A toy's gearbox must turn its motor's drive through a right angle and slow it 3:1 at the first step. Heights count from the level on which the gears stand, along a Ø2 steel axle. The motor's 8-tooth pinion, module 0.5 and 20°, profile-shifted by +0.3 and 2.6 mm in tip radius, has its axis at 9.7 mm, square to the axle and crossing it, and covers radii 2.9 to 8.1. The output goes to a 30-tooth wheel of the same module, profile-shifted by −0.3, at 10 mm centre distance and 0 to 2.3 mm height; that gear's own pinion, 3.1 mm in tip radius, rises to 4.9. A boss limits the height to 8.2 mm; a Ø3.5 recess in it, round the axle, leaves room up to 8.65 for a gate's stub. The gear turns at 2,600 rpm and must pass up to 5 mN·m; 200,000 are made yearly.

With crossing axes and 3:1, the input becomes a ring of 24 face teeth. Face teeth let the motor keep a plain straight pinion and put no end thrust on its shaft. They lie between radii 5.9 and 7, inside the pinion's reach, and stand from 6.9 to 7.95 mm. The motor pinion's tips come down to 7.1, so 0.2 mm stays free at the root.

The disc starts at 5.3 mm, because at Ø14 it just overlaps the next gear's pinion, which ends at 4.9. Below it a 10-tooth pinion runs down to the gears' level. It is shifted by +0.3 module against undercut, which also matches the wheel. At 5 mN·m its teeth carry 5/2.5 = 2 N.

Acetal runs well on the steel axle, with a 2.1 mm bore. Both sets of teeth draw along the axle, so one two-part mould makes the gear. The sprue feeds evenly round the hub's upper end, where its stub, up to 0.5 mm proud, stands free in the boss's recess.

The part in CadQuery (millimetres):

```python
"""Crown gear, about its axle, which runs along y. Heights count from y = 5.6 (GEAR_Y), and the face teeth point toward +y."""

import math
import cadquery as cq

PLATE = 1.6  # the floor under the gears
FIT = 0.1  # between pieces that lie in each other
LEAD_IN = 0.3
CHASSIS_Y = 3.6
GEAR_FLOOR = CHASSIS_Y + PLATE
MODULE, PRESSURE_ANGLE, SHIFT, BACKLASH = 0.5, 20, 0.3, 0.06  # each spur tooth is thinned by half the backlash
MOTOR_TEETH = 8
CROWN_TEETH = 24
PINION_TEETH = 10
GEAR_Y = GEAR_FLOOR + 0.4  # every gear stands on this level
CROWN_Y = (10.9, 12.5, 13.55)
CROWN_R = (5.9, 7)
GEAR_HUB_D = 4.2
AXLE_D = 2
GEAR_BORE = AXLE_D + FIT
MOTOR_Y = 15.3


def sin(degrees):
    return math.sin(math.radians(degrees))


def cos(degrees):
    return math.cos(math.radians(degrees))


def tan(degrees):
    return math.tan(math.radians(degrees))


def polar(r, angle):
    return r * cos(angle), r * sin(angle)


def across(y):
    """The workplane at depth y, seen from behind."""
    return cq.Workplane("XZ", origin=(0, y, 0))


def involute(radians):
    return math.tan(radians) - radians


def tooth_half(teeth, r):
    """Half the angle that a tooth takes up at radius r. Pinions are shifted outward."""
    pitch = MODULE * teeth / 2
    thick = MODULE * (math.pi / 2 + 2 * SHIFT * tan(PRESSURE_ANGLE)) - BACKLASH / 2
    return math.degrees(thick / 2 / pitch + involute(math.radians(PRESSURE_ANGLE)) - involute(math.acos(min(pitch * cos(PRESSURE_ANGLE) / r, 1))))


def toothed(teeth, start, end):
    pitch = MODULE * teeth / 2
    root, tip = pitch - MODULE * (1.25 - SHIFT), pitch + MODULE * 1.2
    low = max(root, pitch * cos(PRESSURE_ANGLE))
    middle_r = low + 0.4 * (tip - low)
    at_low, at_middle, at_tip = (tooth_half(teeth, r) for r in (low, middle_r, tip))
    profile = across(start).moveTo(*polar(low, -at_low))
    for k in range(teeth):
        middle, following = 360 * k / teeth, 360 * (k + 1) / teeth
        profile = (
            profile
            .threePointArc(polar(middle_r, middle - at_middle), polar(tip, middle - at_tip))
            .lineTo(*polar(tip, middle + at_tip))
            .threePointArc(polar(middle_r, middle + at_middle), polar(low, middle + at_low))
            .lineTo(*polar(root, middle + at_low))
            .lineTo(*polar(root, following - at_low))
        )
        if k < teeth - 1:
            profile = profile.lineTo(*polar(low, following - at_low))
    return profile.close().extrude(start - end)


def axle_bore(end):
    """The bore, with a chamfer at its mouth."""
    r = GEAR_BORE / 2
    return (
        cq.Workplane("XY")
        .polyline([(0, GEAR_Y), (r + LEAD_IN, GEAR_Y), (r, GEAR_Y + LEAD_IN), (r, end), (0, end)])
        .close()
        .revolve(360, (0, 0, 0), (0, 1, 0))
    )


def crown_gap(r):
    """The gap between two face teeth at radius r: the rack that rolls on the motor's pinion there."""
    rolling = r * MOTOR_TEETH / CROWN_TEETH
    flank = math.tan(math.acos(MODULE * MOTOR_TEETH / 2 * cos(PRESSURE_ANGLE) / rolling))
    half = lambda y: max(rolling * math.radians(tooth_half(MOTOR_TEETH, rolling)) + (rolling - MOTOR_Y + y) * flank + 0.06, 0.12)
    root, tip = CROWN_Y[1], CROWN_Y[2] + 0.01
    points = [(r, root, -half(root)), (r, root, half(root)), (r, tip, half(tip)), (r, tip, -half(tip))]
    return cq.Wire.makePolygon([cq.Vector(*p) for p in points], close=True)


(disc, root, tip), (inner, outer) = CROWN_Y, CROWN_R
gap = cq.Workplane(obj=cq.Solid.makeLoft([crown_gap(inner - 0.15), crown_gap(outer + 0.05)], True))

crown = toothed(PINION_TEETH, GEAR_Y, disc).union(across(disc).circle(outer).extrude(disc - tip))
crown = crown.cut(across(root).circle(inner).circle(GEAR_HUB_D / 2).extrude(root - tip))
for k in range(CROWN_TEETH):
    crown = crown.cut(gap.rotate((0, 0, 0), (0, 1, 0), 360 * k / CROWN_TEETH))
crown = crown.cut(axle_bore(tip))

result = crown
```
